A camera must look straight ahead from under the deck of a small indoor robot. Design what holds it. Datum: the deck's flat underside, and an upright plane on which the camera's spacers rest, mm.

1. Camera: board 25 × 24, 3 g. Two M2 holes, 21 apart, lie at the lens's height, 12 below the deck. Spacers of 3 keep its back off the plane. Its upper edge stands in a pocket in the deck.
2. Deck: two M3 screws come down 18 behind the plane, 8 to each side of the lens.
3. A neighbouring plate begins 17.5 to one side of the lens. The deck's edge is 16 to the other side.
4. The flat cable leaves the board's lower edge, 9.5 below the lens, and turns rearward under the holder.
5. Nothing may hang lower than 25 below the deck.
6. One a year.

Two flat faces at a right angle, with four holes, make a bent sheet: aluminium 5052-H32, laser cut and bent once. The alloy takes the 1.6 mm inside radius without cracking. At 1.52 mm thick, the sheet is ample for a 3 g camera.

The width of 28 mm fits between the plate and the deck's edge, with 2 mm to spare at the tighter side. It leaves 2.3 mm of metal outside each camera hole.

The leg hangs 17 mm, 5 mm below the camera's holes. It ends above the board's lower edge, so the flat cable can turn back beneath it. The holes lie about 9 mm below the end of the bend, on flat metal.

The flange is 25 mm long, 7 mm beyond the deck's screws. The holes are 2.4 mm for M2 and 3.4 mm for M3. The free corners are rounded to 2 mm for fingers.

The model, in CadQuery:

```python
"""Camera bracket. The origin is at the outer corner of the bend: the flange runs to +y, the leg hangs to -z."""

import cadquery as cq

DECK_Z = 45  # height of the deck's underside above the floor, as CAMERA_Z is the lens's; only their difference is used
CAMERA_Z = 33
CAMERA_PITCH = 21
BRACKET_W = 28
BRACKET_T = 1.52
BRACKET_R = 1.6
BRACKET_FLANGE = 25
BRACKET_LEG = 17
BRACKET_CORNER = 2
BRACKET_SCREW_Y = 18
BRACKET_PITCH = 16
M3_CLEAR = 3.4
M2_CLEAR = 2.4
SIDES = (-1, 1)

section = [
    (0, 0),
    (BRACKET_FLANGE, 0),
    (BRACKET_FLANGE, -BRACKET_T),
    (BRACKET_T, -BRACKET_T),
    (BRACKET_T, -BRACKET_LEG),
    (0, -BRACKET_LEG),
]

bracket = (
    cq.Workplane("YZ", origin=(-BRACKET_W / 2, 0, 0))
    .polyline(section)
    .close()
    .extrude(BRACKET_W)
    .edges(cq.selectors.NearestToPointSelector((0, BRACKET_T, -BRACKET_T)))
    .fillet(BRACKET_R)
    .edges("|X and <Y and >Z")
    .fillet(BRACKET_R + BRACKET_T)
    .edges("(|Z and >Y) or (|Y and <Z)")
    .fillet(BRACKET_CORNER)
)
bracket = (
    bracket.copyWorkplane(cq.Workplane("XY"))
    .pushPoints([(side * BRACKET_PITCH / 2, BRACKET_SCREW_Y) for side in SIDES])
    .hole(M3_CLEAR)
    .copyWorkplane(cq.Workplane("XZ"))
    .pushPoints([(side * CAMERA_PITCH / 2, CAMERA_Z - DECK_Z) for side in SIDES])
    .hole(M2_CLEAR)
)

result = bracket
```
